An optical tracker finds a surgical arm by four reflective spheres. This part holds them on the arm's nose. Four such arms work together on one patient, so the tracker must also tell them apart.

- Spheres: 11.5 mm across, each on a post with a 3 mm long M3 thread. They must stand at least 60 mm apart, and no two of the six spacings may be equal, or the tracker can't tell which way the arm points.
- Mount: a flat top with two M4 threads, 17 mm either side of the datum. The flat runs from 41 mm behind the datum to 9 mm ahead and 24 mm to each side.
- A 5 mm thumb screw rises 16 mm behind the datum. Its 18 mm knob starts 6.5 mm above the flat.
- Two sunk screws, 33 mm behind and 17 mm either side, need a driver from above through their 10 mm holes.
- It is wiped with disinfectant. Yearly need: 80.

All four posts can stand on one plane, so a flat plate does the job: 5052 aluminium, laser-cut, engraved, tapped and painted. Its 3 mm thickness takes the post's whole thread and passes 3.5 mm under the thumb screw's knob.

Four arms, 9 mm wide, run from the centre to the spheres. Seen from the datum the two rear spheres stand at (-34, -34) and (-30, 42) mm on every plate. If the front two were alike as well, the tracker couldn't tell one surgical arm from another, so each of the four, A to D, has its own:

- A: (36, 40) and (40, -44)
- B: (33, 31) and (33, -31)
- C: (40, 42) and (44, -48)
- D: (50, 54) and (49, -54)

The spacings run from 62 to 124 mm, and the closest two in any pattern differ by 1.4 mm, so each pattern fits only one way round. A tracker may have to make do with three spheres while the fourth is hidden. The longest spacing among any three differs by at least 4 mm from that of any three in another pattern, so it still knows the arm. The year's 80 are 20 of each.

A full plate would cover the thumb screw and the two sunk screws. Between the arms both stay open: the nearest arm's edge is 6.8 mm from the axis of either. A bar 14 mm wide across the middle carries the two 4.5 mm holes for the mounting screws.

The two mounting holes alone would also take the plate back to front, and the tracker would then read the arm half a turn wrong. So a tongue, 9 mm wide, reaches 20.5 mm from the datum towards the patient. On a turned plate it lies over the thumb screw's hole, and the screw can't go in.

The arm's letter stands in the top, its head towards the patient, engraved 0.3 mm deep so that it still shows under the paint. It tells the four plates apart, and which face is up.

The part in CadQuery (millimetres):

```python
"""Marker cross."""

import math

import cadquery as cq

CLEAR = {2.5: 2.9, 3: 3.4, 4: 4.5, 5: 5.5, 6: 6.6, 8: 9}
MARKER_SCREW_Y = 17
THUMB_BEHIND = 16  # the thumb screw's axis, behind the datum
ARM = "A"  # A, B, C or D: each has its own front markers and letter
FRONT_MARKERS = {"A": [(36, 40), (40, -44)], "B": [(33, 31), (33, -31)], "C": [(40, 42), (44, -48)], "D": [(50, 54), (49, -54)]}
MARKERS = [(-34, -34), (-30, 42), *FRONT_MARKERS[ARM]]
LETTERS = {  # strokes of each letter, its head towards the patient
    "A": [[(-4, 3), (4, 0), (-4, -3)], [(-1.5, 1.9), (-1.5, -1.9)]],
    "B": [[(0, 2.2), (0, -1), (2, -2.5), (4, -1), (4, 2.5), (-4, 2.5), (-4, -1), (-2, -2.5), (0, -1)]],
    "C": [[(2.5, -2.5), (4, -1), (4, 1), (2.5, 2.5), (-2.5, 2.5), (-4, 1), (-4, -1), (-2.5, -2.5)]],
    "D": [[(-4, 2.5), (4, 2.5), (4, 0), (2, -2.5), (-2, -2.5), (-4, 0), (-4, 2.5)]],
}


def slot(start, end, width, height, z=0):
    (x0, y0), (x1, y1) = start, end
    length = math.hypot(x1 - x0, y1 - y0) + width
    angle = math.degrees(math.atan2(y1 - y0, x1 - x0))
    return (
        cq.Workplane("XY", origin=((x0 + x1) / 2, (y0 + y1) / 2, z))
        .slot2D(length, width, angle)
        .extrude(height)
    )


cross = slot((0, -MARKER_SCREW_Y), (0, MARKER_SCREW_Y), 14, 3)
for marker in MARKERS:
    cross = cross.union(slot((0, 0), marker, 9, 3))
cross = cross.union(slot((0, 0), (THUMB_BEHIND, 0), 9, 3))  # on a turned plate this tongue covers the thumb screw's hole

screw_holes = (
    cq.Workplane("XY")
    .pushPoints([(0, s * MARKER_SCREW_Y) for s in (-1, 1)])
    .circle(CLEAR[4] / 2)
    .extrude(3)
)
marker_holes = cq.Workplane("XY").pushPoints(MARKERS).circle(3 / 2).extrude(3)
cross = cross.cut(screw_holes).cut(marker_holes)

for stroke in LETTERS[ARM]:
    for start, end in zip(stroke, stroke[1:]):
        cross = cross.cut(slot(start, end, 1, -0.3, z=3))  # deep enough to show under the paint

result = cross
```
